At either end of its half turn, a swinging beam on a painting station runs into a bump stop, and this part holds that bump stop. It stands on a 16 mm steel plate. The beam's underside passes 57 mm above the plate, and there is free room from 183 to 251 mm from the swing axis; farther out a sensor stands on the plate, and screw heads under the beam pass 51 mm above it. The bump stop is a polyurethane cylinder of 40 mm diameter with an M8 x 12 stud; its axis lies level, 28 mm above the plate. In the worst overrun it pushes along that axis with 29 kN. Two go into each machine, 400 a year.

The post is a short cantilever: 29 kN at 28 mm gives 812 N m at its foot. A 40 mm square bar has a section modulus of 40³/6 = 10,667 mm³, so the stress is 76 MPa. S235 takes that easily and welds well to the plate, with a fillet of 5 mm throat all round. The weld's section modulus is (50⁴ − 40⁴)/(6 × 50) = 12,300 mm³, which gives 66 MPa in bending; the two sides along the push take 29,000/(2 × 5 × 40) = 73 MPa in shear. Together that is 98 MPa, where 208 MPa is allowed. The weld's leg is 7 mm and the bump stop begins 8 mm above the plate, so the weld must not be made larger.

The bar's width also backs the whole 40 mm face of the bump stop, so the rubber is pressed flat and its stud carries nothing. The bump stop reaches 48 mm above the plate. At 54 mm the post covers it and still clears the beam by 3 mm.

The only machining is one M8 hole, threaded 14 mm deep for the 12 mm stud. Sawn bar needs nothing else before welding and coating.

The part in CadQuery (millimetres):

```python
"""Stop post."""

import math
import cadquery as cq

DRILL_POINT = math.tan(math.radians(31))
PITCH = {3: 0.5, 4: 0.7, 5: 0.8, 6: 1, 8: 1.25, 10: 1.5, 12: 1.75, 16: 2}
TAP_DRILL = {3: 2.5, 4: 3.3, 5: 4.2, 6: 5, 8: 6.8, 10: 8.5, 12: 10.2, 16: 14}

STOP_POST = (40, 54)
BEAM_BUFFER_Z = 28
BUFFER_STUD = (8, 12)

size, depth = BUFFER_STUD[0], BUFFER_STUD[1] + 2  # for the bump stop's stud, threaded 2 mm deeper than the stud is long
drilled = depth + 2 * PITCH[size]
r = TAP_DRILL[size] / 2
wide = size / 2
cone = size + 0.6  # countersink

stop_post_hole = (
    cq.Workplane("XY", origin=(0, STOP_POST[0] / 2, BEAM_BUFFER_Z))
    .polyline([
        (0, -drilled - r * DRILL_POINT),
        (r, -drilled),
        (r, -depth),
        (wide, -depth),
        (wide, wide - cone / 2),
        (cone / 2, 0),
        (0, 0),
    ])
    .close()
    .revolve(360, (0, 0), (0, 1))
)

post = (
    cq.Workplane("XY")
    .rect(STOP_POST[0], STOP_POST[0])
    .extrude(STOP_POST[1])
    .cut(stop_post_hole)
)

result = post
```
